A parcel robot's drive wheel needs a hub between gearbox and tyre, two per robot and 1,800 a year. The datum is the face of the gearbox's output flange, 54 mm in diameter, with a pilot 25 mm wide and 4 mm high and four M5 threads on a 42 mm circle; behind it the gearbox's nose is 56 mm in diameter, the edge of the chassis plate lies 32.5 mm back, and screw heads on the gearbox's support begin 39 mm back. A polyurethane tyre, 116 mm inside, 130 outside and 35 wide, is moulded on, its middle 12.5 mm behind the face, and a sloping wheel cover comes within 9 mm in front and 33 mm behind; the tyre carries up to 124 N at rest, perhaps 400 N in knocks, and 6 N m at up to 440 rpm, on a damp floor.

The tyre's middle lies behind the flange, so the hub is a cup: a web at the outer edge and a rim that reaches back round the gearbox's nose. The load then falls near the gearbox's bearings.

I turn it from 6061 billet, so that pilot bore and rim run true, and drill the web afterwards. The web is 5 mm thick, a little more than the pilot is high, so the pilot doesn't stand out in front. At 6 N m each of the four screws sees 6/(4 x 0.021) = 71 N, which their clamping carries easily.

The rim is 4 mm thick and 35 mm wide, with a plain outside of 116 mm for the tyre to bond to. Its rear edge, 30 mm back, stays 2.5 mm clear of the chassis plate, 3 mm clear of the cover's inner wall and 9 mm clear of the screw heads behind. Eight 16 mm holes on an 80 mm circle lighten the web.

The part in build123d (millimetres):

```python
"""Wheel hub."""

from math import hypot, sqrt
from build123d import *

LEAD_IN = 0.5
CLEAR = {2.5: 2.9, 3: 3.4, 4: 4.5, 5: 5.5, 6: 6.6}
WHEEL_D = 130
WHEEL_W = 35
TREAD = 7
RIM_T = 4
WEB_T = 5
WHEEL_PILOT, WHEEL_PCD, WEB_HOLES, WEB_HOLE_PCD, WEB_HOLE_D = 25, 42, 8, 80, 16
SIDES = (1, -1)


def fourfold(*points):
    return [(e * x, s * y) for x, y in points for e in SIDES for s in SIDES]


def chamfered(points):
    """Corners (r, z), or (r, z, chamfer), as a plain list of points."""
    out = []
    for before, (r, z, *size), after in zip(points[-1:] + points, points, points[1:] + points[:1]):
        for other in (before, after) if size else ():
            length = hypot(other[0] - r, other[1] - z)
            out.append((r + (other[0] - r) * size[0] / length, z + (other[1] - z) * size[0] / length))
        if not size:
            out.append((r, z))
    return out


def half_section(points):
    """The half section of a turned piece about z."""
    with BuildSketch(Plane.XZ) as section:
        with BuildLine():
            Polyline(chamfered(points), close=True)
        make_face()
    return section.sketch


WHEEL_SCREWS = fourfold((WHEEL_PCD / sqrt(8), WHEEL_PCD / sqrt(8)))


def wheel_hub_section():
    """z is the wheel's axis, outward; z = 0 is the face that lies on the gearbox's flange."""
    rim, inner = WHEEL_D / 2 - TREAD, WEB_T - WHEEL_W
    return [(WHEEL_PILOT / 2, 0, LEAD_IN), (rim - RIM_T, 0), (rim - RIM_T, inner, LEAD_IN), (rim, inner), (rim, WEB_T), (WHEEL_PILOT / 2, WEB_T)]


with BuildPart() as hub:
    revolve(half_section(wheel_hub_section()), Axis.Z)
    with Locations(*WHEEL_SCREWS):
        Hole(CLEAR[5] / 2)
    with PolarLocations(WEB_HOLE_PCD / 2, WEB_HOLES):
        Hole(WEB_HOLE_D / 2)

result = hub.part
```
